We need the chest half of a toy robot's body, 300,000 a year, for indoor use. Measure from the floor, the centre line and the upright plane where it meets the back half.

- Hip axes: 24 mm either side, 55.5 up. Leg roots are 26 mm discs, 10 thick, with 7.5 mm holes; a toothed hub on each, 8.6 in radius, reaches 11.8 forward. Thighs are 24 thick, rounded off over their outer 10 mm. Legs swing 70° outward.
- Shoulder axes: 36.5 either side, 111.5 up. Arm roots are 7.8 thick with 7.5 mm holes, and swing 41°. With the arm raised, a lever on its root reaches 13.4 below the axis, where a stop must catch it.
- The back half's hip pivots end 3 mm forward of the plane, its shoulder pivots 1 mm behind it. Its 2.3 × 8 hip screws have their heads seated 0.5 forward.
- A clear panel, about 54 × 31 mm, sits flush in the chest, centred 90 up. The lamp behind it reaches 30.7 forward.
- A 7.5 mm stem turns in the bottom, on the centre line.
- The neck rises to 126 through a 45.3 × 31.3 mm opening in the head.

A forced leg can press on its end stop with about 100 N, shared with the back half. Shoulder caps have 4.6 mm posts, ending 0.5 forward. Their 2.3 mm screws come from behind, through the shoulder pivots.

A white visible shell with this many pivots suits injection-moulded ABS. The wall is 1.5 mm, and the pivots, posts and window all lie along the mould's pull.

The hip pivots are 7.2 mm posts, which leaves 0.3 mm in the legs' holes. Each ends in a 4.6 mm spigot that enters the back half by 1 mm and centres it. The screw then has about 6.5 mm of thread in the post.

Each shoulder has a lug with its share of the 7.2 mm pivot. Slots clear the limb roots, and walled notches let the thighs swing up. A pad under each notch's roof, 34.5 to 38.5 mm from the centre line, stops the leg against a wall and not against the drive.

The window leaves 0.15 mm round the panel. Two 2 mm studs are moulded straight and heat-staked over it, so it needs no screws. Four round holes and shallow panel lines finish the chest.

CAD program (build123d, mm):

```python
"""Torso front."""

import math
from functools import cache
from build123d import *

REAR, FRONT = -1, 1
SIDES = (1, -1)  # right, left
WALL = 1.5
DRAFT = 1.0
BOSS_DRAFT = 0.8
GAP = 0.15  # round a piece that lies in a window
GROOVE_W, GROOVE_DEPTH = 0.6, 0.3  # panel lines
FAR = 45  # beyond every shell, along y
PILOT_D = 1.8
CLEAR_D = 2.5
TUBE_D, POST_D = 7.2, 4.6
SPIGOT = 1.0
STUD_D, STUD_HEAD_D, STUD_HEAD_H = 2.0, 3.6, 0.9  # staked studs of the lenses
NECK_W, NECK_DEPTH, NECK_R, NECK_TOP = 45, 31, 13, 126
TORSO_Z, TORSO_HALF_W, TORSO_HALF_H = 85, 43, 36
WAIST = [(12, 48.5), (32, 49), (41.5, 55), (43.8, 72), (42, 90), (40, 105), (36.5, 121), (26, 121.2)]
BACK = [(0, WAIST),
        (10, [(12, 49.2), (32, 50), (40.6, 56), (41.8, 72), (40, 90), (37, 105), (33, 120.4), (24, 120.7)]),
        (15, [(12, 49.8), (30.5, 51), (37.8, 57), (38.8, 72), (37.4, 90), (34.8, 105), (32, 119.7), (23, 120.1)]),
        (25, [(11, 51.3), (24, 53.3), (30.8, 58.5), (31.3, 72), (31.2, 90), (30.6, 105), (30.2, 117.4), (22, 117.8)]),
        (31, [(10, 53.6), (20, 56), (25.8, 60.5), (26.4, 73), (26.4, 90), (26, 104), (25, 113.6), (18, 114.2)]),
        (33.6, [(8, 59.5), (16, 61), (21.5, 64.5), (22.4, 75), (22.4, 89), (21.8, 102), (20, 109.4), (13, 110.2)]),
        (35.8, [(5, 72), (9, 72.5), (12, 75), (12.5, 80), (12.5, 87), (12, 94), (10.5, 98), (6, 98.5)]),
        (36, [(2, 81), (3.5, 81.3), (4.6, 82.3), (5, 84), (5, 86), (4.8, 88), (4, 89.6), (2, 90)])]
CHEST = [(0, WAIST),
         (10, [(12, 49), (32, 50), (41, 56), (43.2, 72), (41.4, 90), (38.6, 105), (34, 120.6), (24, 120.8)]),
         (17, [(12, 49.6), (29.5, 52.5), (37, 60), (39.4, 74), (38.2, 90), (35, 105), (31, 119.4), (21, 119.8)]),
         (24, [(10, 53), (22.5, 57), (29.5, 65), (31.4, 77), (30.8, 90), (28.4, 103), (24.5, 115), (16, 116.2)]),
         (29.5, [(7, 61), (15.5, 64.5), (21, 71), (22.6, 80), (22.2, 89), (20.4, 99), (17, 107), (10, 108.6)]),
         (32.8, [(3.5, 73), (8, 74.5), (11, 78), (12, 83), (11.8, 88), (10.8, 93), (8.6, 97), (4.5, 98)]),
         (33, [(1.3, 81.5), (2.8, 82), (3.8, 83.2), (4.2, 85), (4.1, 86.6), (3.7, 88.2), (2.8, 89.5), (1.3, 90)])]
BELLY_Z, BELLY_HALF_W, BELLY_HALF_H, BELLY_DEPTH = 62, 36, 24.5, {REAR: 31, FRONT: 26.5}
CHEST_WINDOW = [(0, 74.3, 60), (17.8, 76.3, 0.6), (27, 90, 0.6), (18, 105, 0.6), (0, 105.3, 60)]
CHEST_STUDS, CHEST_STUD_Y = [(s * 30.6, 90) for s in SIDES], 17
CHEST_DOTS, CHEST_DOT_D = [(s * x, z) for s in SIDES for x, z in ((6, 68.5), (17.5, 70))], 5.4
COLLAR_LINE = [(16.5, 115.5), (16.5, 119)]
RIB_LINES = [[(28.5, 90.3), (39, 92.5)], [(27, 86.6), (39, 85.4)]]
HIP_JOINT_Y, SHOULDER_JOINT_Y = 3, -1  # where the pivots of the two shells meet
STEM_D, STEM_TOP = 7.5, 43.8  # the pedestal's stem
ARM_SLOT_Z, ARM_STOP_X, LEG_SLOT_X, LEG_STOP = 101.1, 36.3, 16.8, (34.5, 38.5, 71.7)  # each limb meets the torso 2 to 3 degrees past either end of its swing
SHOULDER_X = 36.5
SHOULDER_Z = 111.5
ROOT_R, ROOT_HALF_T, PIVOT_PLAY = 9.8, 3.9, 0.3
CAP_TRIM_R = 17.7
CAP_TRIM_AT = 14.1
CAP_ANGLE = 26
CAP_TRIM_DRAFT = 6
LUG_R, LUG_Y = 7.4, 5.8
HIP_X, HIP_Z = 24, 55.5
DRUM_HALF_T = 5
HIP_BALL_R = 15
HIP_RING_R = 14.1
HIP_NOTCH = [(12.6, 49), (12.4, 63), (8, 73.8)]  # half depth, z
SECTOR_TOP = 11.8


def slope(degrees):
    return math.tan(math.radians(degrees))


def polar(radius, degrees, about=(0, 0)):
    return about[0] + radius * math.cos(math.radians(degrees)), about[1] + radius * math.sin(math.radians(degrees))


def both(half):
    """A whole outline from its right half."""
    return [*half, *[(-p[0], *p[1:]) for p in reversed(half) if p[0]]]


def rect(x0, x1, z0, z1, radius=0):
    x0, x1 = sorted((x0, x1))
    return [(x0, z0, radius), (x1, z0, radius), (x1, z1, radius), (x0, z1, radius)]


def corners(points, y, inset=0.0, shrink=None):
    """(before, corner, after, turn) at each (x, z, corner radius) of an outline at y; its sides move in by inset (one value, or one a side) and its radii by shrink."""
    count, spots = len(points), [Vector(p[0], y, p[1]) for p in points]
    ways = [(spots[(k + 1) % count] - spots[k]).normalized() for k in range(count)]
    hand = math.copysign(1, sum(a.X * b.Z - a.Z * b.X for a, b in zip(spots, spots[1:] + spots[:1])))
    inward = [Vector(-w.Z, 0, w.X) * hand for w in ways]
    insets = inset if isinstance(inset, list) else [inset] * count
    shrink = inset if shrink is None else shrink
    turns = [math.atan2(ways[k].dot(inward[k - 1]), ways[k].dot(ways[k - 1])) for k in range(count)]
    moved = [spots[k] + inward[k] * insets[k] + ways[k] * ((insets[k - 1] - insets[k] * math.cos(t)) / math.sin(t)) for k, t in enumerate(turns)]
    lengths = [(moved[(k + 1) % count] - moved[k]).dot(ways[k]) for k in range(count)]
    assert min(lengths) > 0, "the inset swallows a side"
    radii = [max(p[2] - math.copysign(1, t) * shrink, 0.3) if len(p) > 2 and p[2] else 0 for p, t in zip(points, turns)]
    reach = [r * math.tan(abs(t) / 2) for r, t in zip(radii, turns)]
    fit = [min(1, 0.94 * lengths[k] / (reach[k] + reach[(k + 1) % count] or 1e-9)) for k in range(count)]
    reach = [r * min(fit[k], fit[k - 1]) for k, r in enumerate(reach)]
    return [(p - ways[k - 1] * reach[k], p, p + ways[k] * reach[k], abs(turns[k])) for k, p in enumerate(moved)]


def outline(points, y, inset=0.0):
    spots, edges = corners(points, y, inset), []
    for (before, corner, after, _), following in zip(spots, spots[1:] + spots[:1]):
        if before != after:
            edges.append(Edge.make_tangent_arc(before, corner - before, after))
        edges.append(Edge.make_line(after, following[0]))
    return Wire(edges)


def sculpted(contours, blend):
    """A smooth solid through control contours, each a list of Bezier sides; blend groups a column of control points into Bezier spans."""
    faces = [Face(Wire([Edge.make_bezier(*side) if len(side) > 2 else Edge.make_line(*side) for side in contour])) for contour in (contours[0], contours[-1])]
    for sides in zip(*contours):
        faces += [Face.make_bezier_surface([list(span) for span in patch]) for patch in zip(*[blend(list(column)) for column in zip(*sides)])]
    return Solid(Shell(faces)).fix()


def spans(points, closed=False):
    """The Bezier spans of the smooth curve that a control polygon holds."""
    points = points[-1:] + points + points[:1] if closed else [points[0] * 2 - points[1], *points[1:-1], points[-1] * 2 - points[-2]]
    return [((a + b) / 2, b, (b + c) / 2) for a, b, c in zip(points, points[1:], points[2:])]


def slab(points, y0, y1, draft=0.0, grow=0.0):
    """An outline drawn from y0 to y1; it widens on the way by the draft."""
    if not draft:
        return Solid.extrude(Face(outline(points, y0, -grow)), (0, y1 - y0, 0))
    return Solid.make_loft([outline(points, y0, -grow), outline(points, y1, -grow - abs(y1 - y0) * slope(draft))], ruled=True)


def post(at, y0, y1, d, draft=BOSS_DRAFT):
    """A round boss or hole at (x, z): d at y0, widening toward y1 by the draft."""
    base, length = Plane((at[0], y0, at[1]), x_dir=(0.6, 0, 0.8), z_dir=(0, y1 - y0, 0)), abs(y1 - y0)
    return Solid.make_cone(d / 2, d / 2 + length * slope(draft), length, base) if draft else Solid.make_cylinder(d / 2, length, base)


def turned(profile, at=(0, 0)):
    """A profile of (radius, y) revolved about y at (x, z)."""
    section = Face(Wire.make_polygon([(r, y, 0) for r, y in profile]))
    return Pos(at[0], 0, at[1]) * Solid.revolve(section, 360, Axis.Y).rotate(Axis.Y, 37)


def stroke(line, width=GROOVE_W):
    """The outline of a panel line."""
    spots = [Vector(x, z) for x, z in line]
    across = [Vector(a.Y - b.Y, b.X - a.X).normalized() for a, b in zip(spots, spots[1:])]
    mitres = [(a + b) * (width / 2 / (1 + a.dot(b))) for a, b in zip(across[:1] + across, across + across[-1:])]
    return [(p.X, p.Y) for p in [s + m for s, m in zip(spots, mitres)] + [s - m for s, m in zip(spots, mitres)][::-1]]


def across_middle(line):
    """A panel line from its right half."""
    return [(-x, z) for x, z in reversed(line)] + line


def half_space(side, start=0.0):
    return slab(rect(-150, 150, -100, 250), side * start, side * 100)


def ovoid(rows, z, side):
    """An egg along x through rows of (x, half depth, half height), alike to right and left."""
    rows = [(-x, a, b) for x, a, b in reversed(rows[1:])] + rows
    return Solid.make_loft([Wire(Edge.make_ellipse(a, b, Plane((x, 0, z), x_dir=(0, -side, 0), z_dir=(1, 0, 0)))) for x, a, b in rows])


def pilot(at, y0, y1):
    """The cored hole of a self-tapping screw, with its lead-in at y0."""
    way, r = math.copysign(1, y1 - y0), PILOT_D / 2
    return turned([(0, y0 - way * 0.2), (r + 0.5, y0 - way * 0.2), (r + 0.03, y0 + way * 0.3), (r + 0.03 - abs(y1 - y0) * slope(BOSS_DRAFT), y1), (0, y1)], at)


def stud(at, y, staked):
    """A stud that stands back from a front shell through a lens, to y; before it is staked its head is more stud."""
    r, head = STUD_D / 2, STUD_HEAD_D / 2
    tip = y - STUD_HEAD_H * (head / r) ** 2
    end = [(head, y), (head, y - STUD_HEAD_H), (0, y - STUD_HEAD_H)] if staked else [(r - 0.04, tip), (0, tip)]
    return turned([(0, FAR), (r + 0.45, FAR), (r, y), *end], at)


def upright(points, z0, z1, grow=0.0):
    """A plan of (x, y, corner radius) drawn from z0 to z1."""
    return slab(points, -z0, -z1, grow=grow).rotate(Axis.X, -90)


def neck(grow, z0, z1):
    return upright(rect(-NECK_W / 2, NECK_W / 2, -NECK_DEPTH / 2, NECK_DEPTH / 2, NECK_R), z0, z1, grow)


def panel_lines(cutters, floor):
    """Shallow grooves: what of the cutters lies outside a skin just under the surface."""
    return [s for c in cutters for s in c.cut(floor).solids()]


@cache
def torso_skin(side, wall=0.0):
    """The back or the chest, or what lies a wall inside it."""
    contours = BACK if side == REAR else CHEST
    fx, fy, fz = 1 - wall / TORSO_HALF_W, 1 - wall / contours[-1][0], 1 - wall / TORSO_HALF_H
    return sculpted([spans([Vector(x * fx, side * depth * fy, TORSO_Z + (z - TORSO_Z) * fz) for x, z in both(points)], closed=True) for depth, points in contours], spans)


@cache
def torso_half(side, wall=0.0):
    steps = [(math.sin(math.radians(a)), math.cos(math.radians(a))) for a in (0, 18, 36, 54, 70)]
    belly = ovoid([((BELLY_HALF_W - wall) * s, (BELLY_DEPTH[side] - wall) * c, (BELLY_HALF_H - wall) * c) for s, c in steps], BELLY_Z, side)
    hips = [Pos(s * HIP_X, 0, HIP_Z) * Rot(0, -s * 40, 0) * Rot(0, 0, -side * 90) * Solid.make_sphere(HIP_BALL_R - wall) for s in SIDES]
    collar = neck(-wall, NECK_TOP - 14, NECK_TOP + 5) & slab(rect(-FAR, FAR, 100, NECK_TOP + 2 * bool(wall)), 0, side * FAR, -DRAFT)
    with BuildPart() as half:
        add(torso_skin(side, wall))
        for body in (belly, *hips):
            add(body & half_space(side))
        add(collar)
    return half.part


def recess_centre(s):
    x, z = polar(CAP_TRIM_AT, CAP_ANGLE, (SHOULDER_X, SHOULDER_Z))
    return s * x, z


def shoulder_recess(s, side, grow=0.0, draft=CAP_TRIM_DRAFT):
    """Where the torso gives way to a shoulder cap."""
    return post(recess_centre(s), side * (ROOT_HALF_T + PIVOT_PLAY), side * 26, 2 * (CAP_TRIM_R + grow), draft)


def leg_stop(s, side, start=0.0):
    """A pad under the notch's roof, which the thigh meets."""
    x0, x1, z = LEG_STOP
    return slab(rect(s * x0, s * x1, z + abs(start) * slope(BOSS_DRAFT), HIP_NOTCH[-1][1] + 1), start, side * FAR, BOSS_DRAFT)


def limb_openings(side):
    """Slots for the roots of arms and legs, the notches that the thighs swing into, and the hole for the pedestal's stem."""
    cuts = [upright(rect(-STEM_D / 2, STEM_D / 2, -STEM_D / 2, STEM_D / 2, STEM_D / 2), 0, STEM_TOP, 0.6)]
    for s in SIDES:
        arm = rect(s * (SHOULDER_X - ROOT_R - 0.6), s * 2 * SHOULDER_X, ARM_SLOT_Z, NECK_TOP + 10)
        leg = [(s * x, z) for x, z in ((LEG_SLOT_X, 20), (2 * SHOULDER_X, 20), (2 * SHOULDER_X, HIP_Z + 14), (LEG_SLOT_X, HIP_Z + 14))]
        cuts += [slab(arm, side * (ROOT_HALF_T + PIVOT_PLAY), -side, 2), slab(leg, side * (DRUM_HALF_T + PIVOT_PLAY), -side, 2)]
        notch = Face(Wire.make_polygon([(s * (HIP_X + 5), side * y, z) for y, z in [(-1, HIP_NOTCH[0][1] - 0.5), *HIP_NOTCH, (-1, HIP_NOTCH[-1][1] + 0.4)]]))
        cuts += Solid.extrude(notch, (s * FAR, 0, 0)).cut(post((s * HIP_X, HIP_Z), -side * 2, side * FAR, 2 * HIP_RING_R - 0.2), leg_stop(s, side, -side * 2)).solids()
    return cuts


def torso_walls(side):
    """Walls behind the shoulder caps and round the hip notches."""
    walls, top, slot = [], HIP_NOTCH[-1][1], DRUM_HALF_T + PIVOT_PLAY
    for s in SIDES:
        ring = turned([(HIP_RING_R - 1.3, side * slot), (HIP_RING_R + 0.1, side * slot), (HIP_RING_R + 0.6, side * FAR), (HIP_RING_R - 1.8, side * FAR)], (s * HIP_X, HIP_Z))
        walls += [shoulder_recess(s, side, WALL, CAP_TRIM_DRAFT - 2.2), ring & slab(rect(s * (HIP_X + 8), s * FAR, HIP_Z - 8, top), 0, side * FAR, BOSS_DRAFT)]
        walls.append(slab(rect(s * (HIP_X + 7), s * FAR, top - 0.4, top + 1.8), 0, side * FAR, BOSS_DRAFT))
        walls.append(slab(rect(s * (HIP_X + 7), s * (HIP_X + 8.4), HIP_Z + 10.4, top), side * slot, side * FAR, BOSS_DRAFT))
        walls.append(leg_stop(s, side))
    return walls


def shoulder_lug(s, side, end):
    """The lug under a shoulder cap, and its share of the arm's pivot, which ends at y = end."""
    face = side * (ROOT_HALF_T + PIVOT_PLAY)
    lug = turned([(0, end), (TUBE_D / 2 - 0.4, end), (TUBE_D / 2 - 0.1, end + side * 0.3), (TUBE_D / 2, face), (LUG_R, face), (LUG_R, side * LUG_Y), (0, side * LUG_Y)], (s * SHOULDER_X, SHOULDER_Z))
    return lug & post(recess_centre(s), -FAR, FAR, 2 * (CAP_TRIM_R + WALL) - 0.1, 0)


SHOULDERS, HIPS = [(s * SHOULDER_X, SHOULDER_Z) for s in SIDES], [(s * HIP_X, HIP_Z) for s in SIDES]
staked = True  # the studs as assembled, with their heads; False gives them straight, as moulded

shoulder = SECTOR_TOP + PIVOT_PLAY
with BuildPart() as room:
    add(torso_half(FRONT, WALL))
    for wall in torso_walls(FRONT):
        add(wall, mode=Mode.SUBTRACT)
    add([slab(rect(s * ARM_STOP_X, s * FAR, ARM_SLOT_Z - 3.6, ARM_SLOT_Z - 0.2), 0, FAR, BOSS_DRAFT) for s in SIDES], mode=Mode.SUBTRACT)  # the raised arms' stops
    end = HIP_JOINT_Y - SPIGOT
    add([turned([(0, end), (POST_D / 2, end), (POST_D / 2, HIP_JOINT_Y + 0.1), (TUBE_D / 2 - 0.3, HIP_JOINT_Y + 0.1), (TUBE_D / 2 - 0.07, HIP_JOINT_Y + 0.4), (TUBE_D / 2, shoulder), (4.3, shoulder), (4.9, FAR), (0, FAR)], at) for at in HIPS], mode=Mode.SUBTRACT)
    add([stud(at, CHEST_STUD_Y, staked) for at in CHEST_STUDS], mode=Mode.SUBTRACT)
with BuildPart() as shell:
    add(torso_half(FRONT))
    add(room.part, mode=Mode.SUBTRACT)
    add([shoulder_recess(s, FRONT) for s in SIDES], mode=Mode.SUBTRACT)
    for opening in limb_openings(FRONT):
        add(opening.cut(*[post(at, 0, FAR, TUBE_D + 1, 0) for at in HIPS]), mode=Mode.SUBTRACT)
    add([shoulder_lug(s, FRONT, SHOULDER_JOINT_Y) for s in SIDES])
    add([turned([(0, -2), (CLEAR_D / 2, -2), (CLEAR_D / 2, 0.5), (POST_D / 2 + 0.05, 0.5), (POST_D / 2 + 0.15, LUG_Y + 1), (0, LUG_Y + 1)], at) for at in SHOULDERS], mode=Mode.SUBTRACT)
    add([pilot(at, end, 17) for at in HIPS], mode=Mode.SUBTRACT)
    add([slab(both(CHEST_WINDOW), 15, FAR, grow=GAP), *[post(at, 15, FAR, CHEST_DOT_D, 0) for at in CHEST_DOTS]], mode=Mode.SUBTRACT)
    lines = [across_middle(COLLAR_LINE), *[[(s * x, z) for x, z in line] for line in RIB_LINES for s in SIDES]]
    add(panel_lines([slab(stroke(line), 16, FAR) for line in lines], torso_skin(FRONT, GROOVE_DEPTH)), mode=Mode.SUBTRACT)

result = shell.part
```
